Please design the fixed foot on which a small camera head turns. Datum: the pan axis where it meets the deck, x to the left, y to the rear, in mm.

- **Deck:** flat, with 2.7 mm holes at (−13.2, −20.7) and (13.2, 10.7), and an 8 mm hole on the axis.
- **Servo horn:** a plastic cross that must stand still on your part. Its arms are 4 wide and 1.5 thick, and reach 15.5 along x and 8.8 along y. The hub is 7 in diameter and points up. It has screw holes at (0, ±6.5). A screw with a 4 mm head goes up into the servo along the axis.
- **Servo case:** it turns 8.2 above the horn's underside; within 9 of the axis it comes down to 4.2.

The head weighs about 80 g and the servo stalls at 0.18 N m. Keep within 36 × 42. Indoor use; 3,000 a year.

The horn must not turn, so its arms lie in a cross of ribs 1.5 mm high with 0.1 mm of play on each side. Two small screws only hold it down; alone they would take 0.18 / 0.013 = 14 N each at stall.

The foot is moulded in ABS: a plate 32 × 38 mm and 4.4 mm high, hollow underneath, with 1.6 mm walls. Pads at the corners and bosses under the horn screws stay full height, so tightening doesn't bend the top. All four corners are countersunk; the two over the deck's holes take screws.

A 5.5 mm hole on the axis passes the servo's screw from below. A collar of 21.6 mm diameter surrounds the horn, slotted where the long arms stand out. It ends 1.2 mm below the turning servo case. Everything draws straight up or down, so the mould needs no slides.

The model, in FreeCAD:

```python
"""Pan base."""

import math
import FreeCAD as App
import Part
from FreeCAD import Vector

M25_CLEAR = 2.7
M25_HEAD = 4.7
PILOT_17 = 1.35
HORN_HUB_D = 7
HORN_T = 1.5
HORN_ARM_W = 4
CROSS_SCREW = 6.5
DRAFT = 1
BASE_W, BASE_L, BASE_H, BASE_Y, BASE_WALL = 32, 38, 4.4, -5, 1.6
BASE_HOLES = [(sx * 13.2, BASE_Y + sy * 15.7) for sx, sy in ((-1, -1), (1, 1), (1, -1), (-1, 1))]  # the first two take screws
COLLAR_D, COLLAR_TOP = 21.6, 11.4


def slope(length, angle=DRAFT):
    return length * math.tan(math.radians(angle))


def rods(d, start, end, places=((0, 0),)):
    """Round bosses or holes from one level to another."""
    return [Part.makeCylinder(d / 2, end - start, Vector(x, y, start)) for x, y in places]


def block(width, length, height, y=0, z=0):
    """A box centred on (0, y), standing on level z."""
    return Part.makeBox(width, length, height, Vector(-width / 2, y - length / 2, z))


def rounded_rectangle(width, length, radius, x, y, z=0):
    """A closed wire centred on (x, y) at level z."""
    dx, dy = width / 2 - radius, length / 2 - radius
    arcs = []
    for i, (sx, sy) in enumerate(((1, 1), (-1, 1), (-1, -1), (1, -1))):
        centre = Vector(x + sx * dx, y + sy * dy, z)
        arcs.append(Part.makeCircle(radius, centre, Vector(0, 0, 1), 90 * i, 90 * i + 90))
    edges = []
    for arc, following in zip(arcs, arcs[1:] + arcs[:1]):
        edges += [arc, Part.makeLine(arc.Vertexes[-1].Point, following.Vertexes[0].Point)]
    return Part.Wire(edges)


under = BASE_H - BASE_WALL
inset = slope(BASE_H)
base = Part.makeLoft([
    rounded_rectangle(BASE_W, BASE_L, 2.5, 0, BASE_Y),
    rounded_rectangle(BASE_W - 2 * inset, BASE_L - 2 * inset, 2.5 - inset, 0, BASE_Y, BASE_H),
], True, True)

# hollow underside, leaving four corner pads and two screw bosses
hollow = block(BASE_W - 2 * BASE_WALL, BASE_L - 2 * BASE_WALL, under, BASE_Y)
for x, y in BASE_HOLES:
    pad = rounded_rectangle(7.4, 7.4, 2.7, x + math.copysign(1, x), y + math.copysign(1, y))
    hollow = hollow.cut(Part.Face(pad).extrude(Vector(0, 0, under)))
for boss in rods(4, 0, under, [(0, CROSS_SCREW), (0, -CROSS_SCREW)]):
    hollow = hollow.cut(boss)
base = base.cut(hollow)

r, rise = COLLAR_D / 2, slope(COLLAR_TOP - BASE_H)
collar_h = COLLAR_TOP - BASE_H
collar = Part.makeCone(r, r - rise, collar_h, Vector(0, 0, BASE_H))
collar = collar.cut(Part.makeCone(r - 1.5, r - 1.5 + rise, collar_h, Vector(0, 0, BASE_H)))

# the horn's long arms stand out through two slots
half = (HORN_ARM_W + 0.2) / 2
slot = Part.makePolygon([
    Vector(-BASE_W / 2, -half, BASE_H),
    Vector(-BASE_W / 2, half, BASE_H),
    Vector(-BASE_W / 2, half + rise, COLLAR_TOP),
    Vector(-BASE_W / 2, -half - rise, COLLAR_TOP),
    Vector(-BASE_W / 2, -half, BASE_H),
])
collar = collar.cut(Part.Face(slot).extrude(Vector(BASE_W, 0, 0)))
base = base.fuse(collar)

# ribs that key the cross horn
rib_top = BASE_H + HORN_T
ribs = block(HORN_ARM_W + 2.6, COLLAR_D, HORN_T, z=BASE_H)
ribs = ribs.fuse(block(COLLAR_D, HORN_ARM_W + 2.6, HORN_T, z=BASE_H))
ribs = ribs.fuse(rods(HORN_HUB_D + 2.6, BASE_H, rib_top)[0])
ribs = ribs.common(rods(COLLAR_D - 1.4, BASE_H, rib_top)[0])
ribs = ribs.cut(block(HORN_ARM_W + 0.2, COLLAR_D, HORN_T, z=BASE_H))
ribs = ribs.cut(block(COLLAR_D, HORN_ARM_W + 0.2, HORN_T, z=BASE_H))
ribs = ribs.cut(rods(HORN_HUB_D + 0.2, BASE_H, rib_top)[0])
base = base.fuse(ribs.removeSplitter()).removeSplitter()

holes = rods(M25_CLEAR, 0, BASE_H, BASE_HOLES)
for x, y in BASE_HOLES:
    holes.append(Part.makeCone(0, M25_HEAD / 2, M25_HEAD / 2, Vector(x, y, BASE_H - M25_HEAD / 2)))
holes += rods(PILOT_17, 0, BASE_H, [(0, CROSS_SCREW), (0, -CROSS_SCREW)])
holes += rods(5.5, 0, BASE_H)
for hole in holes:
    base = base.cut(hole)

result = base.removeSplitter()
Part.show(result)
```
